This arm joins a drive wheel and a trailing castor and swings on a pivot between them. Datum: the wheel's axle, x forward, y up.

**Neighbours**
- Gearbox on the inner face: 78 mm pilot, eight M8 on a 98 mm circle, the first at 22.5°.
- Pivot boss, welded in: 36 mm spigot at x = −205, y = −40.
- Castor's plate, 9.53 mm thick, top at y = 9.5. It starts at x = −318 and runs rearward under the arm; a tongue on it also runs forward along the arm's inner face. It is welded on and passes the castor's twist over.
- Chassis plate, top at y = −74. The swing must end on it at 2° each way.
- Bodywork at x = −421.

**Loads:** 5 kN at the pivot, balanced by 2.2 kN at the wheel and 2.8 kN at the castor. 400 a year, indoors.

A flat plate on edge suits loads that are nearly all vertical. It is S235, 9.53 mm thick, since boss and castor plate are welded to it. The laser cuts outline and screw holes; the 78 and 36 mm bores are finished on the mill, because they locate gearbox and pivot.

Bending peaks at the pivot: 2.2 kN × 205 mm = 450 N m. The plate is about 100 mm deep there, and with the 36 mm hole taken out it bears about 50 MPa.

The lower edge makes the stops. A heel 60 to 90 mm behind the pivot and a toe 215 to 265 mm ahead of it are cut at 2°, so each lies flat on the chassis plate at its end of the swing and doesn't strike on a corner.

Behind x = −318 the underside steps up to y = 9.5. An 80 mm tail lies on the castor's plate, gives it a long weld and ends at x = −398, inside the bodywork.

The model, in FreeCAD:

```python
"""Carrier."""

import math
import FreeCAD as App
import Part
from FreeCAD import Vector

THICK = 9.53
CLEAR = {3: 3.4, 4: 4.5, 5: 5.5, 6: 6.6, 8: 9, 10: 11}
BASE_Z = 26
PIVOT_X, PIVOT_Z, ROCK = -205, 60, 2  # the wheels follow humps and hollows of 10. Laden, each tyre bears 1 kN and each castor 1 to 1.3
REAR_X = -370
CASTOR_H = 100
WHEEL_D = 200
AXLE_Z = WHEEL_D / 2
GEARBOX_PILOT = 78
GEARBOX_BOLTS = 98
HEEL, TOE = (-295, -265), (10, 60)  # the carrier's flats, which meet the base plate
SEAT = (104, 120)
SEAT_LAP = 80
BOSS_SPIGOT = 36


def polar(r, angle):
    return r * math.cos(math.radians(angle)), r * math.sin(math.radians(angle))


def ring(d, count, start=0, at=(0, 0)):
    return [(at[0] + x, at[1] + y) for x, y in (polar(d / 2, start + k * 360 / count) for k in range(count))]


GEARBOX_SCREWS = ring(GEARBOX_BOLTS, 8, 22.5)


def rounded(corners):
    """An outline through corners (u, v, radius)."""
    points = [Vector(u, v, 0) for u, v, r in corners]
    bends = []
    for i, (u, v, r) in enumerate(corners):
        p = points[i]
        back = (points[i - 1] - p).normalize()
        ahead = (points[(i + 1) % len(points)] - p).normalize()
        half = back.getAngle(ahead) / 2
        reach = r / math.tan(half)
        middle = p + (back + ahead).normalize() * (r / math.sin(half) - r)
        bends.append((p + back * reach, middle, p + ahead * reach))
    edges = []
    for i, (start, middle, end) in enumerate(bends):
        edges.append(Part.LineSegment(bends[i - 1][2], start).toShape())
        if corners[i][2]:
            edges.append(Part.Arc(start, middle, end).toShape())
    return Part.Face(Part.Wire(edges))


def rocked(x, angle):
    """A corner of the carrier, about the axle, that lies on the base plate at x when the rocker has turned so far."""
    p = App.Rotation(Vector(0, 0, 1), angle).multVec(Vector(x - PIVOT_X, BASE_Z - PIVOT_Z, 0))
    return p.x + PIVOT_X, p.y + PIVOT_Z - AXLE_Z, 0


def carrier_outline():
    """The rocker, about the axle. Heel and toe are its stops; its tail lies on the castor's seat."""
    seat, step = CASTOR_H + THICK - AXLE_Z, REAR_X + SEAT[0] / 2
    tail = step - SEAT_LAP
    back = [(66, 30, 20), (30, 64, 20), (-60, 64, 30), (PIVOT_X, 30, 60), (step, 40, 60), (tail, 28, 6)]
    return rounded([rocked(x, -ROCK) for x in HEEL] + [rocked(x, ROCK) for x in TOE] + back + [(tail, seat, 0), (step, seat, 0), (step, -20, 20)])


BOSS_AT = PIVOT_X, PIVOT_Z - AXLE_Z

carrier = carrier_outline().extrude(Vector(0, 0, -THICK))
for points, d in (([(0, 0)], GEARBOX_PILOT), (GEARBOX_SCREWS, CLEAR[8]), ([BOSS_AT], BOSS_SPIGOT)):
    for x, y in points:
        carrier = carrier.cut(Part.makeCylinder(d / 2, THICK + 2, Vector(x, y, -THICK - 1)))

result = carrier
Part.show(result)
```
